Two identical halves, one turned about the vertical, close over two motors in a toy robot. Each also houses one gear train. 40,000 a year; indoors, lightly greased.

Datum: joint plane on the output axis; z outwards, x along, y up.
- Motors: Ø20.1, 15.1 over flats, 25 long, centred on the joint at x ±8, head to tail. At x −8: front boss 6.1 x 1.6 and pinion Ø5.8. At x 8: rear boss 10 x 2.3 and a 1.3 shaft tail. Terminals 11.2 above the axes.
- Steel pins 2 x 13.8, from z 13.5, at (−4, 9.7) and (0, 0). Gears to Ø17.1 start at z 14.9 and 17.2.
- Gear cover: seats at z 24.3; its screw cups, Ø6.6, reach z 22.3 at (−12.5, −4.4) and (9.8, 10).
- Joining screws, 2.2 x 19: (±13, −11.6).
- Housing: x ±16, y −16.5 to 20.5.

Output torque reaches about 136 N mm when a child holds the output.

One piece has to hold motors on one side and gears on the other, so it is built on a wall between them. That wall is 1.6 mm thick, as deep as the motor's front boss, which centres the motor in it. All features draw straight off either side, so a simple mould in ABS makes it.

The motor beds have shells about 1.5 mm thick, and a rib 0.9 mm thick fills the gap between the two motors' flats, so neither can turn. The gear rooms' walls taper from 1.2 mm at the floor to 0.9 mm at the cover, where the two large rooms are 17.7 mm across.

The pins press into bores of 1.97 mm. The first gear starts so low that its pin gets only 1.3 mm of grip, so the cover must hold the far end.

One joining boss has a pilot hole and the other a clearance hole with a head recess. Turned round, each meets its opposite, so two equal halves screw together. The sides are cut flat to 31.8 mm to enter the housing.

CAD program (build123d, mm):

```python
"""Gearbox half. Two of these close over both motors; each has the pocket for one gear train.

The pins are pressed home in their seats, and end in blind holes of the gear cover and the output gear."""

from math import acos, atan2, cos, degrees, dist, radians, sin, tan
from build123d import *

DRAFT, SHOW_DRAFT = 0.6, 1
RUN = 0.2  # between faces that turn on each other
FIT = 0.1  # a side, between mouldings
THIN_WALL = 1.5
RIB = 1.2
PILOT_D = 1.8
CLEAR_D = 2.4
BOSS_D = 4.5
WELL_D, WELL_OUT_D, WELL_H = 4.5, 6.6, 2  # a screw head sinks into a well
CRADLE_H = 3
MOTOR_D = 20.1
MOTOR_FLATS = 15.1
MOTOR_L = 25
MOTOR_BOSS_D = 6.1
MOTOR_BOSS_H = 1.6
REAR_BOSS_D = 10
SHAFT_L = 3.9
MOTOR_AT = (-8, 0)
PINION, WHEEL = (0.5, 9, 0.35, 0.9), (0.5, 33, -0.35, 0.9)
OUTPUT_FACE = 2.8
COMPOUND_L = 4
PINION_GAP = 0.7
FLOOR_GAP, FLOOR_R = 0.7, 0.7  # under the first wheel, clear of its gates' stubs; radius of the corners on the bulkhead
PIN_D = 2
PIN_PRESS = 0.03
PIN_FLOOR = 0.9
PIN_BOSS_D = 4.2
PIN_BOSS_OFF = 0.3
GEARBOX_W, GEAR_ROOM_D, PINION_ROOM_D = 31.8, 17.5, 6.8
GEARBOX_SCREW, GEARBOX_BOSS_D = (13, -11.6), 4.7
COVER_SCREWS = [(-12.5, -4.4), (9.8, 10)]
SCREW_GRIP, MOTOR_KEY = 7.5, 14
BULKHEAD = MOTOR_L / 2 + FIT  # the wall between motors and gears begins here
GEAR_FLOOR = BULKHEAD + MOTOR_BOSS_H
FIRST_STAGE, SECOND_STAGE = GEAR_FLOOR + FLOOR_GAP, BULKHEAD + SHAFT_L + PINION_GAP
OUTPUT_Z = SECOND_STAGE + COMPOUND_L + FIT
GEAR_LID = OUTPUT_Z + OUTPUT_FACE + RUN
LID_TOP = GEAR_LID + RIB
CENTRES = PINION[0] * (PINION[1] + WHEEL[1]) / 2


def polar(centre, r, angle):
    return centre[0] + r * cos(radians(angle)), centre[1] + r * sin(radians(angle))


def bearing(a, b):
    return degrees(atan2(b[1] - a[1], b[0] - a[0]))


def apex(a, b, length):
    """The point that is length away from both a and b, left of the way from a to b."""
    return polar(a, length, bearing(a, b) + degrees(acos(dist(a, b) / (2 * length))))


IDLER_AT = apex(MOTOR_AT, (0, 0), CENTRES)


def post(d, z0, z1, draft=DRAFT, end_r=0):
    """A round boss or core, d across at z0 and drafted toward z1, where its edge may be rounded."""
    end = d / 2 - abs(z1 - z0) * tan(radians(draft))
    with BuildPart() as part:
        with BuildSketch(Plane.XZ) as section:
            Polygon((0, z0), (d / 2, z0), (end, z1), (0, z1), align=None)
            if end_r:
                fillet(section.vertices().sort_by_distance((end, z1))[0], end_r)
        revolve(axis=Axis.Z)
    return part.part


def pad(w, y0, y1, z0, z1, r=0, draft=DRAFT, end_r=0):
    """A rib, pad or pocket, w wide from y0 to y1 at z0 and drafted toward z1, where its edges may be rounded."""
    with BuildPart() as part:
        with BuildSketch(), Locations((0, (y0 + y1) / 2)):
            RectangleRounded(w, y1 - y0, r) if r else Rectangle(w, y1 - y0)
        extrude(amount=abs(z1 - z0), taper=draft)
        if end_r:
            fillet(part.edges().group_by(Axis.Z)[-1], end_r)
        if z1 < z0:
            mirror(about=Plane.XY, mode=Mode.REPLACE)
    return part.part.moved(Pos(0, 0, z0))


MOTOR_BEDS = [MOTOR_AT, (-MOTOR_AT[0], MOTOR_AT[1])]  # the front of this side's motor, and the rear of the other
GEAR_ROOMS = [((0, 0), GEAR_ROOM_D), (IDLER_AT, GEAR_ROOM_D), (MOTOR_AT, PINION_ROOM_D), (MOTOR_BEDS[1], REAR_BOSS_D + 4 * FIT)]
JOIN_SCREW = (-GEARBOX_SCREW[0], GEARBOX_SCREW[1])
CUP_SEAT = LID_TOP - WELL_H - RIB

bed_d = MOTOR_D + 2 * FIT + 2 * BULKHEAD * tan(radians(DRAFT))
shell_d = bed_d + 2 * THIN_WALL
with BuildPart() as part:
    with Locations(*MOTOR_BEDS):
        add(post(shell_d, BULKHEAD, 0))
    with Locations(GEARBOX_SCREW, JOIN_SCREW):
        add(post(GEARBOX_BOSS_D, BULKHEAD, 0, SHOW_DRAFT))
    with Locations(*MOTOR_BEDS):
        add(post(bed_d, 0, BULKHEAD, end_r=FLOOR_R), mode=Mode.SUBTRACT)
    with Locations((MOTOR_D / 2 + 3.5, 0)):  # way out for the terminals
        add(pad(MOTOR_D, MOTOR_AT[1], MOTOR_D, 0, BULKHEAD), mode=Mode.SUBTRACT)
    key = -2 * MOTOR_AT[0] - MOTOR_FLATS  # a rib between the motors' flats keeps them from turning
    add(pad(key, MOTOR_AT[1] - MOTOR_KEY / 2, MOTOR_AT[1] + MOTOR_KEY / 2, BULKHEAD, BULKHEAD - CRADLE_H, draft=0))
    with BuildSketch(Plane.XY.offset(BULKHEAD)):
        with Locations(*MOTOR_BEDS):
            Circle(shell_d / 2)
        for at, d in GEAR_ROOMS:
            with Locations(at):
                Circle(d / 2 + RIB)
        with Locations(*COVER_SCREWS):
            Circle(BOSS_D / 2)
        with Locations(GEARBOX_SCREW, JOIN_SCREW):
            Circle(GEARBOX_BOSS_D / 2)
    extrude(amount=GEAR_FLOOR - BULKHEAD)
    add(pad(GEARBOX_W, -MOTOR_D, 2 * MOTOR_D, GEAR_FLOOR, 0), mode=Mode.INTERSECT)
    for at, d in GEAR_ROOMS:
        with Locations(at):
            add(post(d + 2 * RIB, GEAR_FLOOR, GEAR_LID, SHOW_DRAFT))
    with Locations(*COVER_SCREWS):
        add(post(BOSS_D, GEAR_FLOOR, CUP_SEAT, SHOW_DRAFT))
    for at, d in GEAR_ROOMS:
        with Locations(at):
            add(post(d + 2 * FIT, GEAR_LID, GEAR_FLOOR, end_r=FLOOR_R), mode=Mode.SUBTRACT)
    clear_of_idler = polar((0, 0), PIN_BOSS_OFF, bearing(IDLER_AT, (0, 0)))
    for at, boss, stage in ((IDLER_AT, IDLER_AT, FIRST_STAGE), ((0, 0), clear_of_idler, SECOND_STAGE)):
        with Locations(boss):
            add(post(PIN_BOSS_D, GEAR_FLOOR, stage - FIT))
        with Locations(at):
            add(post(PIN_D - PIN_PRESS, BULKHEAD + PIN_FLOOR, GEAR_LID, 0), mode=Mode.SUBTRACT)
    for at, d in zip(MOTOR_BEDS, (MOTOR_BOSS_D + FIT, REAR_BOSS_D + 2 * FIT)):
        with Locations(at):
            add(post(d, BULKHEAD, GEAR_FLOOR + FLOOR_R, 0), mode=Mode.SUBTRACT)
    with Locations(*COVER_SCREWS):
        add([post(WELL_OUT_D + 2 * FIT, CUP_SEAT, GEAR_LID, 0), post(PILOT_D, CUP_SEAT, CUP_SEAT - SCREW_GRIP)], mode=Mode.SUBTRACT)
    with Locations(GEARBOX_SCREW):
        add(post(PILOT_D, 0, SCREW_GRIP), mode=Mode.SUBTRACT)
    with Locations(JOIN_SCREW):
        add([post(CLEAR_D + 2 * FIT, 0, BULKHEAD), post(WELL_D + 2 * RUN, GEAR_FLOOR, BULKHEAD)], mode=Mode.SUBTRACT)

result = part.part
```
